- Carries 27 W from the underside of a round drive board, 104 across, to an aluminium plate 0.8 mm below it, and insulates the two.
- Datum: the board's centre, angles from +x.
- An encoder ring 46 across turns in the middle, at the pad's level.
- Four posts, 6 across, stand on a 66 circle at 45°, 135°, 225° and 315°.
- Supply terminals have pins below the board, at radius 39.5 and 72°, 99° and 118°. Three phase terminals do too, at x = -41.6 and y = 12.7, 0.7 and -11.3. Under each of the six the plate has a blind pocket, 11 across and 1.5 deep.
- Motor leads rise at radius 49, between 133° and 149°.
- Soldered joints must not be pushed hard. 600 a year.

The gap varies with the board and its solder, so the pad has to be soft: silicone sheet filled to 6 W/m K, 1 mm thick, squeezed to 0.8. Over roughly 3,000 mm² the 27 W would drop 27 x 0.0008 / (6 x 0.003) = 1.2 K if it were spread evenly. Under the transistors it is more.

It is a ring, 92 outside and 56 inside, which leaves 5 mm round the turning encoder ring before the squeeze. Filled silicone keeps its volume, so from 1 to 0.8 mm it spreads by a quarter, and half of the 18 mm width pushes the inner edge in by about 9 x 0.25 = 2.3 mm. A bore of 48 would give 650 mm² more and save 0.2 K, but it leaves only 1 mm, and the wider ring's edge moves in by 11 x 0.25 = 2.8 mm, onto the turning ring. Holes of 6.6 clear the posts, with 1.7 mm of sheet left toward the bore.

Pins would pierce the sheet and short to the plate, so the pad is cut away there: an arc 14 wide under the supply terminals and a slot 11 wide under the phases, which runs on into the notch for the motor leads. The outline is flat and needs no tool, so it is cut by laser.

CAD program (build123d, mm):

```python
"""Large gap pad."""

from math import cos, radians, sin
from typing import NamedTuple
from build123d import *

CLEAR = {3: 3.4, 4: 4.5, 5: 5.5, 6: 6.6, 8: 9, 10: 11, 12: 13.5, 14: 15.5}  # ISO 273 medium


class Shell(NamedTuple):
    """A T-shaped housing: z runs from its open face to the cap, the side boss points along +x."""
    d: float
    wall: float
    length: float  # with the cap
    mouth: float
    ledge: float  # thickness of the ring that carries the reducer
    boss_z: float
    blend: float
    seam_z: float  # the cap's seam on the axis
    cap_wall: float
    cap_round: float
    cap_screw: int
    lug_inset: float
    groove: float  # width of the cap's grooves
    stock: float  # machining stock of the casting


class Boss(NamedTuple):
    """A socket with a ring of radial screws under a rubber band."""
    d: float
    reach: float  # from the housing's axis
    bore: float
    band: float
    band_t: float
    screw: int
    screw_l: float
    count: int


class Reducer(NamedTuple):
    """Hollow high-torque strain wave gear; its screws are class 12.9. Sizes 40 (cup) and 20 (hat) are units with a case and a crossed roller bearing of their own.
    Size 50 is a bare cup set: d is its circular spline, while body and output are the shield and the hub that the joint gives it."""
    size: int
    ratio: int
    d: float
    flange_t: float
    pcd: float
    count: int
    screw: int
    screw_l: float
    body: float
    depth: float
    out_z: float
    out_d: float
    out_pcd: float
    out_screw: int
    out_count: int
    in_d: float
    in_l: float
    in_pcd: float
    in_screw: int
    bore: float


class Motor(NamedTuple):
    d: float
    stack: float
    overhang: float
    gap_d: float
    bore: float
    rim: float
    lead: float  # diameter of one phase lead


class Brake(NamedTuple):
    d: float
    t: float
    pcd: float
    screw: int


class Seal(NamedTuple):
    """A slim rotary lip seal; the one in the joint's mouth runs on the hard anodised output flange."""
    bore: float
    d: float
    width: float


class Plug(NamedTuple):
    """A keyed socket that hangs over an edge by its ear, with the angled plug of the next link in it."""
    length: float
    width: float
    sunk: float  # under the ear's seat
    proud: float  # over it
    grip_d: float  # the plug's cord grip
    grip_l: float


class Sink(NamedTuple):
    """The board's way to the motor case for its heat: a soft pad on a plate."""
    plate_t: float
    screws: int
    screw_l: float
    pad_t: float
    pad_set: float


class Core(NamedTuple):
    """The hollow middle of a joint and the electronics behind it."""
    journal: float
    bearing_d: float
    rear_wall: float
    shaft_bore: float
    flats: int  # on the shaft, which drive the brake's hub
    tube: float
    tube_bore: float
    tube_bearing_d: float
    ring_d: float
    skirt_d: float  # the motor case round the stator and the brake
    board_d: float
    board_pcd: float
    terminal: float  # hole under a screw terminal
    power: float  # diameter of a 48 V core that lies still
    flex: float  # of one that twists; two share each pole
    bus: float
    lead_at: float  # angles at which the phase leads rise past the board, and land on it
    motor_at: float
    plug: Plug
    sink: Sink

    bundle = property(lambda k: k.bus + 2 * k.flex)
    guide_d = property(lambda k: k.tube_bore + 4)
    plate_pcd = property(lambda k: k.skirt_d - SKIRT_WALL - 1)


class Size(NamedTuple):
    shell: Shell
    boss: Boss
    gear: Reducer
    motor: Motor
    brake: Brake
    core: Core
    seal: Seal
    front: float  # the face of the joint's mouth
    face_z: float  # the reducer's output face
    lip: float  # the output flange in front of the housing
    web: float
    case_wall: float

    seat_z = property(lambda s: s.face_z + s.gear.out_z)
    ledge_z = property(lambda s: s.seat_z + s.case_wall)
    body_end = property(lambda s: s.seat_z + s.gear.depth)
    input_end = property(lambda s: s.body_end + s.gear.in_l)
    stack_z = property(lambda s: s.input_end + 1)
    stack_end = property(lambda s: s.stack_z + s.motor.stack)
    wall_z = property(lambda s: s.stack_end + s.motor.overhang + 1)
    bearing_z = property(lambda s: s.wall_z + 1)
    hub_z = property(lambda s: s.bearing_z + BEARING_W + 1)
    brake_z = property(lambda s: s.wall_z + s.core.rear_wall)
    brake_end = property(lambda s: s.brake_z + s.brake.t)
    board_z = property(lambda s: s.brake_end + READER_H)
    board_top = property(lambda s: s.board_z + BOARD_T)
    skirt_end = property(lambda s: s.board_z - s.core.sink.pad_set - s.core.sink.plate_t)
    case_d = property(lambda s: s.gear.body + 2 * s.case_wall)
    lead_r = property(lambda s: (s.brake.d + s.motor.lead) / 2 + 1.25)
    exit_z = property(lambda s: s.face_z - s.web - (ELBOW_NOSE if s is MEDIUM else 0))  # where the leads leave the output flange
    pad_x = property(lambda s: s.shell.d / 2 - s.shell.wall + s.shell.stock + 3)  # the ledge's flat side in the boss
    offset = property(lambda s: s.boss.reach + s.lip + s.shell.boss_z)  # from axis to boss axis of the next joint


BIG_CORE = Core(30, 42, 6, 26, 4, 25, 20, 32, 52, 123, 104, 66, 4.3, 5.4, 3.4, 3.6, 141, 179, Plug(30, 22, 25, 11, 13, 10), Sink(4, 6, 10, 1, 0.8))
LARGE = Size(Shell(198, 6, 216, 170, 16, 76, 5, 158, 3, 10, 4, 7.5, 5, 2.5), Boss(150, 121, 136, 17, 2, 6, 16, 12),
             Reducer(50, 120, 170, 25, 150, 16, 8, 45, 122, 2, 79, 120, 96, 8, 16, 50, 7, 41, 4, 32),
             Motor(115, 50, 6.5, 87, 72, 2.8, 4), Brake(92, 18, 80, 4), BIG_CORE, Seal(150, 158, 4), -7, 6, 11, 14, 4)
MEDIUM = Size(Shell(178, 6, 162, 164, 14, 69, 6, 130, 3, 8, 4, 7.5, 5, 2.5), Boss(136, 112, 122, 16, 2, 5, 16, 12),
              Reducer(40, 120, 160, 14, 148, 12, 6, 30, 127, 27, 32, 104, 72, 6, 12, 64, 7, 55, 4, 32),
              Motor(115, 25, 6.5, 87, 72, 2.8, 3.4), Brake(92, 14, 80, 4), BIG_CORE, Seal(158, 166, 4), 0, 5, 1, 6, 4)
BEARING_W = 7
READER_H = 15.5
BOARD_T = 1.6
PHASE_PITCH = 12
MOTOR_PLUG = (3.96, 16.5)
SKIRT_WALL = 7
TERMINAL_ROOM = 14
PIN_POCKET = (11, 1.5)
PAD_ROOM = 5  # from the turning encoder ring to the unsqueezed pad, whose edge the squeeze pushes in by 2 to 3
BRAKE_LEAD_ANGLE = 292
ENCODER_LEAD_ANGLE = 26
SOCKETS = {"plus": (0.76, 99), "minus": (0.76, 72), "fused": (0.76, 118), "bus in": (0.8, 268), "bus out": (0.8, 238), "brake": (0.84, 328), "encoder": (0.82, 2)}
ELBOW_NOSE = 6
CUT = Mode.SUBTRACT


def socket_at(k, name):
    share, angle = {**SOCKETS, "motor": (0.8, k.motor_at)}[name]
    return Vector(share * k.board_d / 2 * cos(radians(angle)), share * k.board_d / 2 * sin(radians(angle)))


def phase_points(k):
    """The big board has a screw terminal for each phase, the small one a plug."""
    return [socket_at(k, "motor") + Vector(0, (PHASE_PITCH if k is BIG_CORE else MOTOR_PLUG[0]) * i) for i in (1, 0, -1)]


def board_notches(k):
    """Centre and diameter of the notches for the motor's leads and for the brake's and encoder's."""
    wide = 0.2 * k.board_d
    return [(Vector(k.board_d / 2, 0).rotate(Axis.Z, k.lead_at), wide + 6), (Vector(k.board_d / 2, 0).rotate(Axis.Z, BRAKE_LEAD_ANGLE), wide / 2),
            (Vector(k.board_d / 2, 0).rotate(Axis.Z, ENCODER_LEAD_ANGLE), wide / 2)]


def under_board(k, d):
    """A disc that clears the output ring, the reader's posts and the leads of brake and encoder."""
    with BuildSketch() as sketch:
        Circle(d / 2)
        Circle(k.ring_d / 2 - 2, mode=CUT)
        with PolarLocations(k.board_pcd / 2, 4, 45):
            Circle(CLEAR[6] / 2, mode=CUT)
        for centre, wide in board_notches(k)[1:]:
            SlotCenterPoint(centre * 1.2, centre, wide, mode=CUT)
    return sketch.sketch


def pin_room(k):
    """What the terminals' pins and the motor's leads take from that disc."""
    (notch, wide), end, big = board_notches(k)[0], phase_points(k)[-1], k is BIG_CORE
    last, first = SOCKETS["fused" if big else "plus"][1], SOCKETS["minus"][1]
    with BuildSketch() as sketch:
        with BuildLine(mode=Mode.PRIVATE):
            row = CenterArc((0, 0), socket_at(k, "plus").length, first, last - first)
        SlotArc(row, TERMINAL_ROOM)
        SlotCenterPoint((end.X, (end.Y + notch.Y) / 2), end, PIN_POCKET[0] if big else TERMINAL_ROOM / 2)
        SlotCenterPoint(notch * 1.2, notch, wide)
    return sketch.sketch


k = LARGE.core

with BuildPart() as piece:
    with BuildSketch():
        add(under_board(k, k.board_d - 12))
        add(pin_room(k), mode=CUT)
        Circle((k.ring_d - 6) / 2 + PAD_ROOM, mode=CUT)  # the output's encoder ring is 6 smaller than the motor's
    extrude(amount=k.sink.pad_t)

result = piece.part
```
